- A support leg of a pallet stacker ends in two parallel bars with load rollers between them. This piece ties the bars' free ends together.
- The bars are 15 mm thick, 47 mm deep and 92 mm apart inside. Their end faces lie 122 mm past the roller pivot and are 35 mm high.
- The rollers sweep to 93 mm past the pivot.
- Of the two plates that join the bars further back, the upper one stops 109 mm before the pivot, the lower one 185 mm.
- Side force at the pivot: 3.5 kN, half the wheel load, pushing on one bar only.
- Nothing may stand above or below the bars, since pallets and forks pass close by.
- Quantity: 400 a year.

Without a tie, the pushed bar bends alone: 3.5 kN x 109 mm over 47 x 15²/6 = 1,760 mm³ gives 217 MPa, and the gap round the rollers opens. A cross bar makes the second bar share the force.

The piece is a block 92 mm long, 30 high and 15 thick. Its length fills the gap between the bars, ready for welding. At 30 mm it stays inside their 35 mm end faces, so neither the bar nor its seam stands out where a pallet runner could catch. At 15 mm thick, flush with the ends, it leaves 14 mm to the rollers. It is laser cut from S355, in the same thickness as the bars, so it can be nested in their plate.

The part in build123d (millimetres):

```python
"""Leg nose."""

import functools
import math
from build123d import *

LEG_HALF = 61
BAR_T = 15
LEG_GAP = 2 * (LEG_HALF - BAR_T)
NOSE_H = 30


def sin(angle):
    return math.sin(math.radians(angle))


def tan(angle):
    return math.tan(math.radians(angle))


def outline(corners):
    """A face through corners (x, y) or (x, y, radius)."""
    points, ends, arcs, edges = [Vector(c[0], c[1]) for c in corners], [], [], []
    for k, (point, corner) in enumerate(zip(points, corners)):
        back, on = (points[k - 1] - point).normalized(), (points[(k + 1) % len(points)] - point).normalized()
        radius, half = corner[2] if len(corner) > 2 else 0, back.get_angle(on) / 2
        ends.append((point + back * (radius / tan(half)), point + on * (radius / tan(half))))
        arcs.append([Edge.make_three_point_arc(ends[-1][0], point + (back + on).normalized() * (radius / sin(half) - radius), ends[-1][1])] if radius else [])
    for k, arc in enumerate(arcs):
        start, end = ends[k][1], ends[(k + 1) % len(ends)][0]
        edges += arc + ([Edge.make_line(start, end)] if (end - start).length > 1e-6 else [])
    face = Face(Wire(edges))
    return face if face.normal_at().Z > 0 else -face


def prism(face, start, end, plane=Plane.XY, mode=Mode.ADD):
    """Extrudes a face that is laid on a plane, between two offsets from it."""
    extrude(plane.offset(start).location * face, end - start, dir=plane.z_dir, mode=mode)


def block(x, y, z, radius=0, mode=Mode.ADD):
    """A box between pairs of coordinates, its upright edges rounded; a single number is a centred size."""
    x, y = (v if isinstance(v, tuple) else (-v / 2, v / 2) for v in (x, y))
    prism(outline([(x[0], y[0], radius), (x[1], y[0], radius), (x[1], y[1], radius), (x[0], y[1], radius)]), *z, mode=mode)


@functools.cache
def make_leg_nose():
    with BuildPart() as bar:
        block(LEG_GAP, NOSE_H, (0, BAR_T))
    return bar.part


result = make_leg_nose()
```
